Design the piece that presses a gauge's ceramic feedthrough onto its metal seal. Datum: the end face of the 304L tube below, 28.9 mm across.

- In its 13 mm recess lies a steel washer, 9 mm bore, on the ceramic. Your piece must stop the washer's top 1.4 mm below the datum, ±0.02. The seal pushes back with about 6.5 kN.
- The tube has four M4 threads, 8.5 mm deep, on a 19.5 mm circle at 45° to the x axis.
- The ceramic's nose, 4.8 mm, holds a live rod and rises to +9.1 inside an insulating tube of 8.8 mm.
- On top stand a flat plastic body and, on the x axis, two steel spacers on a 16 mm circle. M4 screws through them reach 8.2 mm into your piece.
- A magnet with a 29 mm bore slides over everything.

It is also the earth path. Bakes at 250 °C; 500 a year.

Tightening by feel would crack the ceramic, so the piece is its own stop: its flat face lands on the tube, and a 1.4 mm spigot, 12.9 mm across, sets the squeeze. Both faces are turned in one set-up, to ±0.02. The steel is 304L, like the tube, so the two expand together.

Four counterbores, 7.4 mm wide and 5.5 mm deep, sink screw head and lock washer (5.2 mm) below the top, where the plastic body lies flat. Under them 5.5 mm of steel remains. Each M4 x 12 screw then reaches 5.3 mm into the tube and carries 6500 / 4 = 1.6 kN, or 185 MPa.

It stands 11 mm above the tube, more than the 8.2 mm that the two tapped holes need. They go right through and just nick the spigot's side. The 9 mm bore guides the insulating tube. The outside is 28.5 mm, so the magnet passes; the wall outside the counterbores is 0.8 mm.

The part in build123d (millimetres):

```python
"""Pressure piece."""

from build123d import *

PLAY = 0.1  # sliding fits, off the shaft
EDGE = 0.3  # edge break
M4 = 4
M4_CLEAR = 4.5
M4_POCKET = 7.4
CHAMBER_TOP = 63
END_CHAMFER = 0.8
SEAT_D = 13
SEAT_Z = 53
SEAL_SCREWS = 4
SEAL_SCREW_CIRCLE = 19.5
SEAL_SET = 1.1
CERAMIC_H = 7
CERAMIC_Z = SEAT_Z + SEAL_SET
THRUST_T = 0.5
COLLAR_D, COLLAR_H = 28.5, 11
COLLAR_BORE, COLLAR_FLOOR = 9, 5.5
COLLAR_SPIGOT = CHAMBER_TOP - CERAMIC_Z - CERAMIC_H - THRUST_T
BODY_SCREW_CIRCLE = 16
SEAL_SCREW_PLACES = PolarLocations(SEAL_SCREW_CIRCLE / 2, SEAL_SCREWS, 45).locations
BODY_SCREW_PLACES = PolarLocations(BODY_SCREW_CIRCLE / 2, 2).locations


def half_section(*corners):
    """The sketch of a turned piece, from its corners: (diameter, z) or (diameter, z, chamfer)."""
    with BuildSketch(Plane.XZ) as sketch:
        Polygon(*[(d / 2, z) for d, z, *_ in corners], align=None)
        for d, z, size in (corner for corner in corners if len(corner) == 3):
            chamfer(sketch.vertices().sort_by_distance((d / 2, z))[0], size)
    return sketch.sketch


def at_height(z, places):
    return [Pos(0, 0, z) * place for place in places]


with BuildPart() as collar:
    revolve(half_section(
        (COLLAR_BORE, -COLLAR_SPIGOT, EDGE / 3), (SEAT_D - PLAY, -COLLAR_SPIGOT, EDGE / 3), (SEAT_D - PLAY, 0),
        (COLLAR_D, 0, END_CHAMFER), (COLLAR_D, COLLAR_H, EDGE / 2), (COLLAR_BORE, COLLAR_H, EDGE)), Axis.Z)
    with Locations(at_height(COLLAR_H, SEAL_SCREW_PLACES)):
        CounterBoreHole(M4_CLEAR / 2, M4_POCKET / 2, COLLAR_H - COLLAR_FLOOR)
    with Locations(BODY_SCREW_PLACES):
        Hole(M4 / 2)

result = collar.part
```
